- Hangs a lidar and a depth camera under the upper plate of a mobile robot, at its front.
- Datum: centre of the lidar's foot, 230 mm above the floor.
- Plate underside: 25 mm above the datum, M4 threads at (±58, ±24). The lidar rises through a hole in it.
- Lidar: 78 mm across, 260 g, M3 threads in its foot at (±21, ±21).
- Camera: 80 × 20 × 16 mm, 50 g, two M3 threads in its back at ±22.5. Vertical field 58°. It must see the floor from 0.25 m ahead of the shell, and a little above level.
- The shell's front is 77 mm ahead of the datum. A window's inner face is 72 mm ahead at datum height and leans back 9°.
- Quantity: 1,500 a year.

One piece carries both sensors, so their angle to each other comes from the bends and needs no adjustment. The loads are a few newtons; 2 mm DC01 is for stiffness.

The main section is a hat 76 mm long. Its floor carries the lidar, the walls stand 90 mm apart inside, which leaves 6 mm each side of the head, and the flanges meet the plate 25 mm up.

A lip 61 mm wide folds up from the floor's front edge and tips the camera 20° down. The lower edge of its view then points 49° down. From a lens 237 mm high it meets the floor 206 mm ahead, or 0.19 m from the shell. The upper edge still looks 9° above level. The camera's top edge stays about 1.7 mm behind the window.

Laser cutting and five bends make it without tooling. It is powder coated black.

The model, in build123d:

```python
"""Sensor bracket. A cradle for the lidar, with a lip that tips the depth camera toward the floor. The lidar's seat is its origin."""

from build123d import *

SIDES = (1, -1)
CLEAR = {3: 3.4, 4: 4.5, 5: 5.5, 6: 6.6}


def four(x, y, about=(0, 0)):
    """Left front, left rear, right front, right rear."""
    return [(about[0] + s * x, about[1] - t * y) for s in SIDES for t in SIDES]


SHELL_TOP = 263
SHOULDER_T = 3
LIDAR_Y = -148
LIDAR_Z = 230
UPPER_T = 5
UPPER_TOP = SHELL_TOP - SHOULDER_T
UPPER_Z = UPPER_TOP - UPPER_T
BRACKET_T = 2
SENSOR_W, SENSOR_L = 92, 76
SENSOR_HOLES = four(58, 24)
LIDAR_HOLES = four(21, 21)
CAMERA_SCREW_X = 22.5
CAMERA_UP = 15
CAMERA_DIP = 20  # with its field of 58 degrees it sees the floor from 0.2 m ahead of the shell, and 9 degrees up
CAMERA_ROOT = Pos(0, LIDAR_Y - 43, LIDAR_Z - BRACKET_T / 2) * Rot(90 + CAMERA_DIP, 0, 0)
CAMERA_SEAT = CAMERA_ROOT * Pos(0, CAMERA_UP, BRACKET_T / 2)


def dots(points, d):
    with BuildSketch() as s:
        with Locations(*points):
            Circle(d / 2)
    return s.sketch


def folded(points, t):
    """Section of a sheet t thick along a middle line, bent at an inner radius of t."""
    p = [Vector(*q) for q in points]
    ways = [(b - a).normalized() for a, b in zip(p, p[1:])]
    left = [Vector(-w.Y, w.X) for w in ways]
    mitres = [left[0], *[(a + b) / (1 + a.dot(b)) for a, b in zip(left, left[1:])], left[-1]]
    turns = [a.cross(b).Z for a, b in zip(ways, ways[1:])]
    faces = {side: [q + m * side * t / 2 for q, m in zip(p, mitres)] for side in SIDES}
    with BuildSketch() as s:
        Polygon(*faces[-1], *faces[1][::-1], align=None)
        for side, corners in faces.items():
            for corner, turn in zip(corners[1:], turns):
                fillet(s.vertices().sort_by_distance(corner)[0], t if turn * side > 0 else 2 * t)
    return s.sketch


t, x, top, home = BRACKET_T, SENSOR_W / 2, UPPER_Z - LIDAR_Z - BRACKET_T / 2, Pos(0, -LIDAR_Y, -LIDAR_Z)
root, tip = (home * CAMERA_ROOT).position, (home * CAMERA_ROOT * Pos(0, CAMERA_UP + 8, 0)).position
with BuildPart() as p:
    with BuildSketch(Plane.XZ):
        add(folded([(-x - 21, top), (-x, top), (-x, -t / 2), (x, -t / 2), (x, top), (x + 21, top)], t))
    extrude(amount=SENSOR_L / 2, both=True)
    with BuildSketch(Plane.YZ):
        add(folded([(0, -t / 2), (root.Y, root.Z), (tip.Y, tip.Z)], t))
    extrude(amount=CAMERA_SCREW_X + 8, both=True)
    with BuildSketch(Plane.XY.offset(-t)):
        add([dots(LIDAR_HOLES, CLEAR[3]), dots(SENSOR_HOLES, CLEAR[4])])
    extrude(amount=top + 2 * t, mode=Mode.SUBTRACT)
    with Locations(*[home * CAMERA_SEAT * Pos(s * CAMERA_SCREW_X, 0, 0) for s in SIDES]):
        Cylinder(CLEAR[3] / 2, 3 * t, mode=Mode.SUBTRACT)

result = p.part
```
